A robot vacuum's two side brushes must turn opposite ways, and this gear reverses the drive for one of them. It spins on a fixed post, 4.45 mm across at the root and 4.34 mm at the top, which rises 5.1 mm from the gearbox lid, our datum. A screw with a 6 mm washer head closes the post. The driving gear, of PA6, stands 12 mm away and has 24 teeth of module 0.5 between 0.5 and 2.9 mm high. The gear in turn drives a square silicone belt of 1.4 mm, centred at 4.8 mm and running on a 10 mm pitch circle. The driving gear carries a similar belt at the same height, 5.7 mm in outer radius. Speed is 300 rpm, torque about 2 N mm and belt pull about 1 N. Belts must go on with both gears fitted. 200,000 a year.

At 12 mm centres, a mate with 24 teeth of module 0.5 calls for 24 teeth here too. I choose acetal, which runs well against the PA6 gear and on a plain post, and injection mould gear and pulley as one.

The belt groove sits above the teeth, so a belt can be slipped over the top with both gears in place. Its flanges are only 10.5 mm across: the belt stands out to 5.7 mm radius and passes the neighbour's belt with 0.6 mm to spare. Two side cores in the mould form the groove.

The 4.65 mm bore leaves 0.2 to 0.3 mm on the tapered post. A counterbore of 6.6 mm sinks the screw's washer head, with its floor 0.2 mm below the head, so tightening the screw cannot clamp the gear. A 7.4 mm boss underneath keeps the teeth off the lid.

The model, in build123d:

```python
"""Reversing gear. Heights count from the floor under the robot; the top of the gearbox lid, the brief's datum, lies at z = 41.6."""

import functools
from math import acos, cos, degrees, pi, radians, sin, tan
from build123d import *

CUT = Mode.SUBTRACT
SIDES = (-1, 1)


def polar(r, angle, about=(0, 0)):
    return about[0] + r * cos(radians(angle)), about[1] + r * sin(radians(angle))


WALL = 1.6
DRAFT = 1
FINE_DRAFT = 0.6
RUN_PLAY = 0.2
END_PLAY = 0.2
LEAD_IN = 0.3
WASHER_HEAD_D = 6
MODULE, PRESSURE_ANGLE, BACKLASH = 0.5, 20, 0.14
PULLEY_TEETH = 24
MOTOR_FLATS = 15
MOTOR_Z = 32.5
GEARBOX_Z = MOTOR_Z + MOTOR_FLATS / 2
BELT_Z = 46.4
BELT_W = 1.4
SMALL_PULLEY_D = 10
PULLEY_HALF = 1.9
PULLEY_GEAR_Z, REVERSER_POST_D, REVERSER_POST_Z = (42.1, 44.5), 4.4, 46.7


def lean(height, angle=DRAFT):
    return abs(height) * tan(radians(angle))


def spin(corners, at=((0, 0),), mode=Mode.ADD, rounds=()):
    """Revolves (radius, z) corners about upright axes; rounds: (corner number, radius)."""
    with BuildSketch(Plane.XZ) as section:
        Polygon(*corners, align=None)
        for k, radius in rounds:
            fillet(section.vertices().sort_by_distance((*corners[k], 0))[0], radius)
    body = revolve(section.sketch, Axis.Z, mode=Mode.PRIVATE)
    with Locations(*at):
        add(body, mode=mode)


def post(d, z0, z1, at=((0, 0),), angle=FINE_DRAFT, mode=Mode.ADD):
    """A round boss or cored hole that narrows from z0 to z1."""
    spin([(0, z0), (d / 2, z0), (d / 2 - lean(z1 - z0, angle), z1), (0, z1)], at, mode)


def hole(d, mouth, end, at=((0, 0),), lead=LEAD_IN):
    """A straight pin hole with a lead-in at its mouth."""
    way = 1 if end > mouth else -1
    entry = [(d / 2 + lead, mouth), (d / 2, mouth + way * lead)] if lead else [(d / 2, mouth)]
    spin([(0, mouth), *entry, (d / 2, end), (0, end)], at, CUT)


def involute_half(pitch_r, r, module):
    """Half a tooth's angle, in radians, at radius r."""
    base_r = pitch_r * cos(radians(PRESSURE_ANGLE))
    roll = lambda at: tan(acos(min(base_r / at, 1))) - acos(min(base_r / at, 1))
    return (pi * module - BACKLASH) / 4 / pitch_r + roll(pitch_r) - roll(r)


def toothed(teeth, flank):
    """A gear's outline from the (radius, half angle) of its flank at root, base, pitch and tip."""
    right, left = ([polar(r, s * degrees(half)) for r, half in flank] for s in SIDES)
    with BuildLine() as tooth:
        for side in (right, left):
            Line(*side[:2])
            ThreePointArc(*side[1:])
        Line(right[-1], left[-1])
        Line(left[0], polar(flank[0][0], 360 / teeth - degrees(flank[0][1])))
    outline = Wire([edge.rotate(Axis.Z, 360 * k / teeth) for k in range(teeth) for edge in tooth.edges()])
    with BuildSketch() as gear:
        add(Face(outline))
    return gear.sketch


@functools.cache
def spur(teeth):
    r = MODULE * teeth / 2
    radii = (r - 1.25 * MODULE, max(r * cos(radians(PRESSURE_ANGLE)), r - MODULE), r, r + MODULE)
    return toothed(teeth, [(at, involute_half(r, at, MODULE)) for at in radii])


def spur_wheel(teeth, z0, z1):
    extrude(Pos(0, 0, z0) * spur(teeth), z1 - z0, dir=(0, 0, 1))


def belt_groove(d, flange):
    """Corners of a pulley's groove and flanges, from below upward."""
    bottom, half = (d - BELT_W) / 2, BELT_W / 2 + 0.05
    return [(flange, BELT_Z - PULLEY_HALF), (flange, BELT_Z - half - 0.25), (bottom, BELT_Z - half), (bottom, BELT_Z + half), (flange, BELT_Z + half + 0.25)]


def pulley_gear(bore, bore_end):
    """The groove lies above the teeth, so that a belt goes on with both gears in place."""
    foot, top, flange = GEARBOX_Z + WALL + END_PLAY, BELT_Z + PULLEY_HALF, SMALL_PULLEY_D / 2 + 0.25
    spur_wheel(PULLEY_TEETH, *PULLEY_GEAR_Z)
    post(7.4, PULLEY_GEAR_Z[0], foot)
    spin([(0, PULLEY_GEAR_Z[1]), *belt_groove(SMALL_PULLEY_D, flange), (flange, top), (0, top)])
    hole(bore, foot, bore_end)


with BuildPart() as gear:
    pulley_gear(REVERSER_POST_D + RUN_PLAY + 0.05, REVERSER_POST_Z)
    post(WASHER_HEAD_D + 0.6, BELT_Z + PULLEY_HALF, REVERSER_POST_Z - END_PLAY, mode=CUT)

result = gear.part
```
